A small gripper hangs from a robot's wrist by this part, which joins the wrist's plain 6 mm shaft to the gripper's 5 mm ground stem on one axis and must let go of the shaft without disturbing the stem. Taking the stem's top end as datum, the wrist shaft ends 2.5 mm above it and is free for 12 mm, and a 10 mm ball bush on the stem rises to 10.8 mm below it. The wrist turns ±90° with about 3 N hanging up to 30 mm off the axis; users have one 2.5 mm hex key, there is room for 26 mm across, and 3,000 a year are wanted.

Two shafts of different size call for a clamp with two bores. I turn it from 6061-T6 bar, 20 mm across and 25 long, with a 6 mm bore from above and a 5 mm one from below. The web between them stops the stem, which fixes the gripper's height in the coupling. The wrist shaft ends 1.4 mm above the web, so the height on the wrist is set by hand before the upper screw is tightened.

One 0.8 mm slit runs lengthwise and leaves a 4 mm hinge. A second slit crosses at mid-height to 2.5 mm past the axis, so each half closes on its own shaft. Each has one M3 cap screw, 6 mm off the axis, for the 2.5 mm key. The heads sit on seats 4.5 mm from the slit's centre, which leaves about 5 mm of thread for a 10 mm screw.

The lower face lies 11 mm below the stem's top, so the bush would run 0.2 mm into it. A recess 11 mm across and 1.5 deep gives it 1.3 mm of air and leaves 9.5 mm of bore on the stem.

The part in FreeCAD (millimetres):

```python
"""Coupling. Rigid clamp coupling, its lower face on z = 0 and the stem's top end at z = 11: slit along -x, screw heads toward -y."""

import FreeCAD as App
import Part
from FreeCAD import Vector

BREAK = 0.3
M3 = 3
M3_CLEAR = 3.4
HEAD_SEAT_D = 6
SLIT = 0.8
SHAFT_D = 5
STEM_CLAMPED = 11  # up to the web in the coupling
COUPLING_D, COUPLING_L, COUPLING_CHAMFER = 20, 25, 0.4
CLAMP_SPAN, CLAMP_OFFSET, CLAMP_SEAT = 16, 6, 4.5
SERVO_SHAFT_D = 6  # H7 for the wrist servo's shaft
CROSS_SLIT_PAST, CLAMP_HINGE = 2.5, 4
RECESS_D, RECESS_DEPTH = 11, 1.5  # leaves 1.3 over the ball bush at its highest
SERVO_SHAFT_L = (COUPLING_L + SLIT) / 2
CLAMP_Z = [(COUPLING_L + side * CLAMP_SPAN) / 2 for side in (-1, 1)]


def bore(d, length, mouth=BREAK):
    """Cutter from z = 0 down: a bore with its lead-in."""
    r = d / 2
    shank = Part.makeCylinder(r, length - mouth, Vector(0, 0, -length))
    lead_in = Part.makeCone(r, r + mouth, mouth, Vector(0, 0, -mouth))
    return shank.fuse(lead_in)


def round_edges(part, d):
    return [e for e in part.Edges if isinstance(e.Curve, Part.Circle) and abs(2 * e.Curve.Radius - d) < 1e-4]


coupling = Part.makeCylinder(COUPLING_D / 2, COUPLING_L)
coupling = coupling.makeChamfer(COUPLING_CHAMFER, round_edges(coupling, COUPLING_D))

servo_bore = bore(SERVO_SHAFT_D, SERVO_SHAFT_L)
servo_bore.translate(Vector(0, 0, COUPLING_L))
coupling = coupling.cut(servo_bore)

coupling = coupling.cut(Part.makeCylinder(RECESS_D / 2, RECESS_DEPTH))
stem_bore = bore(SHAFT_D, STEM_CLAMPED - RECESS_DEPTH)
stem_bore.rotate(Vector(0, 0, 0), Vector(1, 0, 0), 180)
stem_bore.translate(Vector(0, 0, RECESS_DEPTH))
coupling = coupling.cut(stem_bore)

screws = [(-CLAMP_OFFSET, z) for z in CLAMP_Z]
for d, start, way in ((HEAD_SEAT_D, CLAMP_SEAT, 1), (M3_CLEAR, 0, 1), (M3, 0, -1)):
    for x, z in screws:
        hole = Part.makeCylinder(d / 2, COUPLING_D / 2, Vector(x, -start, z), Vector(0, -way, 0))
        coupling = coupling.cut(hole)

slit = Part.makeBox(COUPLING_D, SLIT, COUPLING_L, Vector(-COUPLING_D / 2 - CLAMP_HINGE, -SLIT / 2, 0))
coupling = coupling.cut(slit)
cross_slit = Part.makeBox(
    COUPLING_D + 2,
    COUPLING_D,
    SLIT,
    Vector(-COUPLING_D / 2 - 1, CROSS_SLIT_PAST - COUPLING_D, (COUPLING_L - SLIT) / 2),
)
coupling = coupling.cut(cross_slit)

result = coupling.removeSplitter()
Part.show(result)
```
